Design the lower half of a folding quadcopter arm, right-hand version, 200,000 a year. Datum is the fold axis at belly level: u outward, v toward the outer flank, z up. Two covers close it above z 7.2. One has a 6 mm journal foot on the fold axis and a 2.9 mm screw boss that reaches down to z 6; the other has air windows over the motor at u 23.7 and 32.1. 1.4 mm screws enter the covers from below at (13, -0.1) and (48.3, 0.2).

It turns 101° on a 6 mm chassis journal, z 3 to 5.9, over an ear of 4.2 mm radius and a floor 1.1 mm high. Open, it stops on the lid's edge at u 1, v 5.2 to 6.5. Folded, its pod stops on a chassis pad at u 48.2, v -2.9. A sprung vee on the inboard side, reaching to 4 mm from the axis, must hold it at both ends. It carries a 7 x 16 mm motor (axis v 4, z 7.2, front at u 36, 0.9 W of heat), a 3 x 2 mm bush at (43, 4), z 2.1, in line with one in the cover, and an 11 x 6.2 mm light with its 11 x 7 x 0.8 mm board at u 9.4 in the outer flank. A 9 mm crown gear turns with the rotor shaft above the bush, from z 4.15 up, driven by a 3.8 mm pinion on the motor. Two 0.9 mm motor leads and two 0.6 mm lamp leads run into the hub and up through the cover's hollow journal. A 10 N knock comes at u 36.

A tray in moulded ABS lets motor, shaft and lamp drop in from above. Its walls are 1.0 mm and its floor 1.2 mm.

The hub is 10 mm across. It is bored from below for the chassis journal, and rises as a cup to z 11.1 to take the cover's journal foot, so both journals stay in line. Two notches in the hub take the sprung vee. The open one has a steep 58° flank, on which the vee presses the arm against its stop. The folded one has a gentler flank, which the vee meets deeper in, so the spring is bent less in storage.

Cross ribs hold the motor on flats that stand 6.92 mm from those of the cover, for a 7 mm can. They crush slightly, so they grip it and take up size variation. The bush seat works the same way. Two 1.2 mm pegs locate the cover and keep its bush over this one. Two outlets in the floor, 2.6 x 5.2 mm, let cooling air leave under the motor. A rib from hub to root screw replaces the wall lost to the light.

The part in FreeCAD (millimetres):

```python
"""Arm base."""

import math
import FreeCAD as App
import Part
from FreeCAD import Vector

DRAFT, RIB_DRAFT = 1, 0.5  # walls; ribs and bores
WALL = 1.0
FRAME = 1.2
PLAY = 0.1  # a side, between mouldings
LEAD_IN = 0.3
SKIRT_X = 25  # the lid's edge, which stops the open arms; this and PIVOT_X, the fold axis, are measured from the middle of the body
PIVOT_X = 24
FOLD = {1: 101, -1: 92}  # right-hand arms fold first and deeper, so that the two propellers of a side lie lengthwise side by side
ROTOR_U, ROTOR_V = 43, 4
ARM_Z0, SEAM_Z, ARM_Z1, ARM_DRAFT = 1.2, 7.2, 12.2, 5
ARM_TOP_R, ARM_BOTTOM_R = 1.2, 2
SHOULDER_U, POD_END, POD_SIDE, POD_R = SKIRT_X - PIVOT_X, 51.4, -3, 4
ARM_PLAN = [(SHOULDER_U, -4.6, 0), (8, -4.9, 10), (21.5, -1.9, 40), (35, -1.8, 25), (41.5, POD_SIDE, 12), (POD_END, POD_SIDE, POD_R),
            (POD_END, 10.6, 7.5), (27, 9.9, 150), (SHOULDER_U, 6.6, 0)]  # corners and their radii, at the seam
WINDOW_U = (23.7, 32.1)
SLITS, SLIT_W, SLIT_Z = [(37.7, -0.6), (40, -1.1), (45.9, -1.2)], 1, 5.3  # u, and v of the inner end
PRY_U, PRY_W, PRY_H = 28, 1.2, 0.5  # nick in the seam of the inner flank
OUTLET_L, OUTLET_W = 2.6, 5.2  # under each window, for the air that cools the motor
LENS_U, LENS_L, LENS_H = 9.4, 11, 6.2
LAMP_L = 11
LAMP_H = 7
LAMP_DEEP = 2.2
BOARD_T = 0.8
HUB_R = 5
JOURNAL_D = 6
CUP_Z = ARM_Z1 - WALL - PLAY
EAR_R, EAR_Z = 4.2, 3  # the chassis's ear under the hub
HUB_Z0, JOURNAL_Z = EAR_Z + PLAY, SEAM_Z - FRAME  # ends of the lower journal's bore
LEAD_WAY = 4.4
NOSE_R, NOTCH_FLAT, NOTCH_FLOOR = 0.3, 0.4, 0.9  # detent: tip of the finger's vee; width and depth of the notches' floor
NOTCH, OPEN_FLANK, FOLDED_NOTCH, FOLDED_FLANK = 0.3, 58, 0.6, 30
PEGS, PEG_D, PEG_H = [(37.7, 8.3), (49, 5.6)], 1.2, 1.6  # they keep a rotor's two bushes in line
KEY_H = 1.2  # the root cap's boss reaches into the base's, and takes the shear of the seam
ROOT_SCREW, POD_SCREW, ROOT_TIE, POD_TIE = (13, -0.1), (48.3, 0.2), (12.8, -1.6), (49.2, -0.6)  # the ties join the bosses to the wall
ARM_BOSS_D = 2.9
ARM_CLEAR_D = 1.5
ARM_HEAD_D = 3
ARM_SEAT_Z = 2.8
MOTOR_D = 7
MOTOR_L = 16
MOTOR_NOSE = 2.5
MOTOR_U = 36
MOTOR_PLAY, CRADLE_U = 0.2, (21.4, 34.6)
BUSH_D = 3
BUSH_L = 2
BUSH_Z = (2.1, 9.3)
BUSH_BOSS = 5.2
BUSH_PROUD = 0.3
CRUSH = 0.08  # across the flats that grip bushes and motor


def tan(degrees):
    return math.tan(math.radians(degrees))


def outline(corners):
    """The rounded corners (x, y, radius) of a polygon, each as centre, radius (negative in an inside corner) and the outward normals of its two sides."""
    area = sum(a[0] * b[1] - a[1] * b[0] for a, b in zip(corners, corners[1:] + corners[:1]))
    corners, rounded = corners[::1 if area > 0 else -1], []
    for before, corner, after in zip(corners[-1:] + corners, corners, corners[1:] + corners[:1]):
        a, b = (Vector(q[0] - p[0], q[1] - p[1], 0).normalize().cross(Vector(0, 0, 1)) for p, q in ((before, corner), (corner, after)))
        radius = math.copysign(corner[2], a.cross(b).z)
        rounded.append((Vector(corner[0], corner[1], 0) - (a + b) * (radius / (1 + a.dot(b))), radius, a, b))
    return rounded


def drafted(plan, z0, z1, draft=RIB_DRAFT, grow=0):
    """A prism on a list of corners, which has their size (and grow more all round) at z0, and narrows toward z1."""
    corners, rings, faces = outline(plan), [], []
    for z, size in ((z0, grow), (z1, grow - abs(z1 - z0) * tan(draft))):
        ring, edges = [], []
        for centre, radius, a, b in corners:
            foot = centre + Vector(0, 0, z)
            if radius:
                ring.append([foot + n * (radius + size) for n in (a, (a + b).normalize(), b)])
            else:
                ring.append([foot + (a + b) * (size / (1 + a.dot(b)))])
        for before, points in zip(ring[-1:] + ring, ring):
            edges.append(Part.makeLine(before[-1], points[0]))
            if len(points) > 1:
                edges.append(Part.Arc(*points).toShape())
        faces.append(Part.Face(Part.Wire(edges)))
        rings.append(ring)
    first, last = rings
    for i, (centre, radius, a, b) in enumerate(corners):
        p, q = first[i - 1][-1], last[i - 1][-1]
        faces.append(Part.Face(Part.makePolygon([p, first[i][0], last[i][0], q, p])))
        if radius:
            side = Part.makeLine(first[i][0], last[i][0])
            faces.append(side.revolve(centre, a.cross(b), math.degrees(a.getAngle(b))))
    return Part.Solid(Part.Shell(faces))


def block(x0, x1, y0, y1, z0, z1, draft=RIB_DRAFT):
    """A rib or pocket that narrows from z0 toward z1."""
    return drafted([(x0, y0, 0), (x1, y0, 0), (x1, y1, 0), (x0, y1, 0)], z0, z1, draft)


def post(x, y, z0, z1, d, draft=RIB_DRAFT):
    """A boss or cored hole that is d across at z0 and narrows toward z1."""
    high, foot, way = abs(z1 - z0), Vector(x, y, z0), Vector(0, 0, z1 - z0)
    if draft:
        return Part.makeCone(d / 2, d / 2 - high * tan(draft), high, foot, way)
    return Part.makeCylinder(d / 2, high, foot, way)


def mouth(x, y, z, inward, d, size=LEAD_IN):
    """The lead-in of a bore that is d across and runs up (1) or down (-1) from z."""
    return post(x, y, z - inward * 0.1, z + inward * (size + 0.1), d + 2 * size + 0.2, 45)


def rib(line, thick, z0, z1, draft=-RIB_DRAFT):
    """A rib along a line of points, thick at z0."""
    ways = [Vector(b[0] - a[0], b[1] - a[1], 0).normalize().cross(Vector(0, 0, 1)) for a, b in zip(line, line[1:])]
    across = [(a + b) * (thick / 2 / (1 + a.dot(b))) for a, b in zip(ways[:1] + ways, ways + ways[-1:])]
    left, right = ([(p[0] + s * n.x, p[1] + s * n.y, 0) for p, n in zip(line, across)] for s in (1, -1))
    return drafted(left + right[::-1], z0, z1, draft)


def handed(part, hand):
    return part if hand > 0 else part.mirror(Vector(0, 0, 0), Vector(0, 1, 0))


def arm_half(side, inset=0):
    """The beam and pod above (1) or below (-1) the seam, or what lies inset inside them."""
    end, radius = (ARM_Z1 - inset, ARM_TOP_R) if side > 0 else (ARM_Z0 + inset, ARM_BOTTOM_R)
    half = drafted(ARM_PLAN, SEAM_Z, end, ARM_DRAFT, -inset)
    rim = [e for e in half.Edges if abs(e.CenterOfMass.z - end) < 1e-4]
    rim.sort(key=lambda e: e.CenterOfMass.x)
    return half.makeFillet(max(radius - inset, 0.4), rim[1:])  # all but the shoulder's edge


def flank():
    """A frame on the arm's outer flank at the light window: x along the arm, y inward, z up."""
    (u0, v0, _), (u1, v1, _) = ARM_PLAN[-1], ARM_PLAN[-2]
    slope = (v1 - v0) / (u1 - u0)
    return App.Placement(Vector(LENS_U, v0 + slope * (LENS_U - u0), SEAM_Z),
                         App.Rotation(Vector(0, 0, 1), 180 + math.degrees(math.atan(slope))))


def lens_opening():
    ellipse = Part.Ellipse(Vector(LENS_L / 2 + PLAY, -1, 0), Vector(0, -1, LENS_H / 2 + PLAY), Vector(0, -1, 0))
    opening = Part.Face(Part.Wire([ellipse.toShape()])).extrude(Vector(0, 1 + LAMP_DEEP - 0.2, 0))
    return opening.transformed(flank().toMatrix())


def motor_room():
    """Room for the can, with four flats that it crushes as the screws draw base and cap together; they centre it and keep it from turning."""
    u, length = MOTOR_U + PLAY, MOTOR_L + MOTOR_PLAY + PLAY
    r = (MOTOR_D - CRUSH) / 2 / math.cos(math.pi / 4)
    corners = [Vector(u, ROTOR_V + y, SEAM_Z + z) for y, z in ((r, 0), (0, r), (-r, 0), (0, -r))]
    flats = Part.Face(Part.makePolygon(corners + corners[:1])).extrude(Vector(-length, 0, 0))
    return Part.makeCylinder(MOTOR_D / 2 + 1.5 * PLAY, length, Vector(u, ROTOR_V, SEAM_Z), Vector(-1, 0, 0)).common(flats)


def bush_seat(z0, z1):
    """A bore with six flats that the bush crushes; its mouth is at z0. The gear's hub keeps both bushes on their shoulders."""
    r = (BUSH_D - CRUSH) / 2 / math.cos(math.pi / 6)
    corners = [Vector(ROTOR_U + r * math.cos(i * math.pi / 3), ROTOR_V + r * math.sin(i * math.pi / 3), z0) for i in range(6)]
    flats = Part.Face(Part.makePolygon(corners + corners[:1])).extrude(Vector(0, 0, z1 - z0))
    seat = flats.common(post(ROTOR_U, ROTOR_V, z0, z1, BUSH_D + PLAY, 0))
    return seat.fuse(mouth(ROTOR_U, ROTOR_V, z0, 1 if z1 > z0 else -1, BUSH_D - CRUSH))


def cross_rib(u, z0, z1, thick=FRAME):
    """A rib across the arm, thick at its free edge z0."""
    return block(u - thick / 2, u + thick / 2, -HUB_R, 3 * HUB_R, z0, z1, -RIB_DRAFT)


REAR_STOP_U = MOTOR_U - MOTOR_L - MOTOR_PLAY - FRAME / 2


def ear_plan():
    """The step under the hub that lets the arm swing over the chassis's ear."""
    r = EAR_R + 0.4
    return [(-2 * r, -2 * r, 0), (r, -2 * r, 0), (r, r, r), (-2 * r, r, 0)]


def base_pockets():
    """What is cored from below: the pivot's seat, the screws' counterbores and the air outlets, and the pod's slits."""
    seats = [post(*at, ARM_Z0 - 1, ARM_SEAT_Z, ARM_HEAD_D) for at in (ROOT_SCREW, POD_SCREW)]
    slits = [block(u - SLIT_W / 2, u + SLIT_W / 2, -HUB_R, v, ARM_Z0 - 1, SLIT_Z) for u, v in SLITS]
    outlets = [block(u - OUTLET_L / 2, u + OUTLET_L / 2, ROTOR_V - OUTLET_W / 2, ROTOR_V + OUTLET_W / 2, ARM_Z0 - 1, ARM_Z0 + FRAME + PLAY) for u in WINDOW_U]
    step = drafted(ear_plan(), HUB_Z0, ARM_Z0 - 1, -RIB_DRAFT)
    return [step, post(0, 0, HUB_Z0 - 0.5, JOURNAL_Z, JOURNAL_D + 2 * PLAY), *seats, *slits, *outlets]


def pry_nick():
    return block(PRY_U - PRY_W / 2, PRY_U + PRY_W / 2, -HUB_R, 0, SEAM_Z + 1, SEAM_Z - PRY_H)


def notches(hand):
    """The hub's two detent notches, drafted both ways from the seam. The vee rests on one flank, clear of the floor, and so presses the arm on its stop."""
    cuts = []
    for deep, flank_angle, side, turn in ((NOTCH, OPEN_FLANK, -1, 0), (FOLDED_NOTCH, FOLDED_FLANK, 1, FOLD[hand])):
        centre, floor, out = deep - NOSE_R, NOTCH_FLOOR, -0.5  # depths in the hub; centre: of the vee's tip
        working = lambda depth: (centre - depth) / tan(flank_angle) + NOSE_R / math.sin(math.radians(flank_angle))
        back = working(floor) - NOTCH_FLAT
        corners = [(out, working(out)), (floor, working(floor)), (floor, back), (out, back - (floor - out) / tan(OPEN_FLANK))]
        plan = [(depth - HUB_R, side * v, 0) for depth, v in corners]
        cuts += [drafted(plan, SEAM_Z, end, -DRAFT).rotated(Vector(0, 0, 0), Vector(0, 0, 1), turn) for end in (ARM_Z0 - 1, ARM_Z1)]
    return cuts


def lead_way(wide, z0, z1):
    """From the arm into the hub."""
    return block(0, HUB_R + 1, -wide / 2, wide / 2, z0, z1)


def hub_cup():
    """The hub rises over the seam as a cup, which takes the foot of the root cap's journal."""
    floor = SEAM_Z - PLAY
    return [post(0, 0, floor, CUP_Z, JOURNAL_D + PLAY / 2, -RIB_DRAFT), mouth(0, 0, CUP_Z, -1, JOURNAL_D + PLAY), lead_way(LEAD_WAY, CUP_Z, floor)]


def base_fittings():
    """Motor cradle, bush seat, screw bosses, the root's rib and the slots of the lamp board."""
    floor, lamp_z = ARM_Z0 + WALL / 2, -LAMP_H / 2 - PLAY
    board = block(-LAMP_L / 2 - 2 * PLAY, LAMP_L / 2 + 2 * PLAY, LAMP_DEEP - 1, LAMP_DEEP + BOARD_T + 2 * PLAY, 1, lamp_z)
    slots = [block(s * (LAMP_L / 2 - 1), s * (LAMP_L / 2 + FRAME + PLAY), LAMP_DEEP - PLAY, LAMP_DEEP + BOARD_T + FRAME + PLAY, 0, floor - SEAM_Z, -RIB_DRAFT).cut(board)
             for s in (-1, 1)]
    room = motor_room()
    cradle = [cross_rib(u, SEAM_Z - 1, floor).cut(room) for u in CRADLE_U]
    fittings = [
        cross_rib(MOTOR_U + MOTOR_PLAY + FRAME / 2, SEAM_Z - MOTOR_NOSE / 2 - 0.8, floor),
        cross_rib(REAR_STOP_U, SEAM_Z - MOTOR_D / 2 + 0.9, floor),
        post(ROTOR_U, ROTOR_V, BUSH_Z[0] + BUSH_L - BUSH_PROUD, floor, BUSH_BOSS, -RIB_DRAFT),
        *[post(*at, top, floor, ARM_HEAD_D + 2 * WALL, -RIB_DRAFT) for at, top in ((ROOT_SCREW, SEAM_Z), (POD_SCREW, ARM_SEAT_Z + WALL))],
        *[post(*at, SEAM_Z, floor, ARM_CLEAR_D + PLAY + 2 * WALL, -RIB_DRAFT) for at in (POD_SCREW, POD_TIE, ROOT_TIE)],
        rib([(HUB_R - WALL, ROOT_SCREW[1]), ROOT_SCREW], FRAME, SEAM_Z - PLAY, floor),  # stands in for the wall that the light window takes
        drafted(ear_plan(), HUB_Z0 + FRAME - PLAY, floor, -RIB_DRAFT, FRAME),
        *[slot.transformed(flank().toMatrix()) for slot in slots],
    ]
    return cradle[0].multiFuse(cradle[1:] + fittings).removeSplitter().common(arm_half(-1, WALL / 2))


def pegs():
    """Two pegs on ribs, a light press fit in the motor cap."""
    floor, half = ARM_Z0 + WALL / 2, PEG_D / 2 + PLAY
    inside, parts = arm_half(-1, WALL / 2), []
    for (u, v), (du, dv) in zip(PEGS, ((0, 1), (1, 0))):  # each rib runs to the nearest wall
        parts.append(rib([(u - half * du, v - half * dv), (u + HUB_R * du, v + HUB_R * dv)], 2 * half, SEAM_Z, floor).common(inside))
        peg = post(u, v, SEAM_Z, SEAM_Z + PEG_H, PEG_D, 0)
        parts.append(peg.makeChamfer(LEAD_IN / 2, [e for e in peg.Edges if e.CenterOfMass.z > SEAM_Z + PEG_H - 0.01]))
    return parts


def make_arm_base(hand=1):
    above_floor = Part.makeBox(80, 40, 20, Vector(-10, -20, ARM_Z0 + FRAME))
    base = arm_half(-1).cut(arm_half(-1, WALL).common(above_floor))
    base = base.multiFuse([post(0, 0, SEAM_Z, end, 2 * HUB_R) for end in (HUB_Z0, CUP_Z)]).removeSplitter()
    base = base.fuse(base_fittings()).removeSplitter()
    base = base.multiFuse(pegs()).removeSplitter()
    cuts = [
        *base_pockets(), *hub_cup(),
        post(*ROOT_SCREW, SEAM_Z, SEAM_Z - KEY_H, ARM_BOSS_D + PLAY, DRAFT),
        lens_opening(), pry_nick(),
        *[post(*at, SEAM_Z, ARM_Z0, ARM_CLEAR_D + PLAY) for at in (ROOT_SCREW, POD_SCREW)],
        bush_seat(BUSH_Z[0] + BUSH_L - BUSH_PROUD, BUSH_Z[0]), mouth(0, 0, HUB_Z0, 1, JOURNAL_D + 2 * PLAY),
        *notches(hand),
    ]
    for tool in cuts:
        base = base.cut(tool)
    return handed(base.removeSplitter(), hand)


result = make_arm_base()
Part.show(result)
```
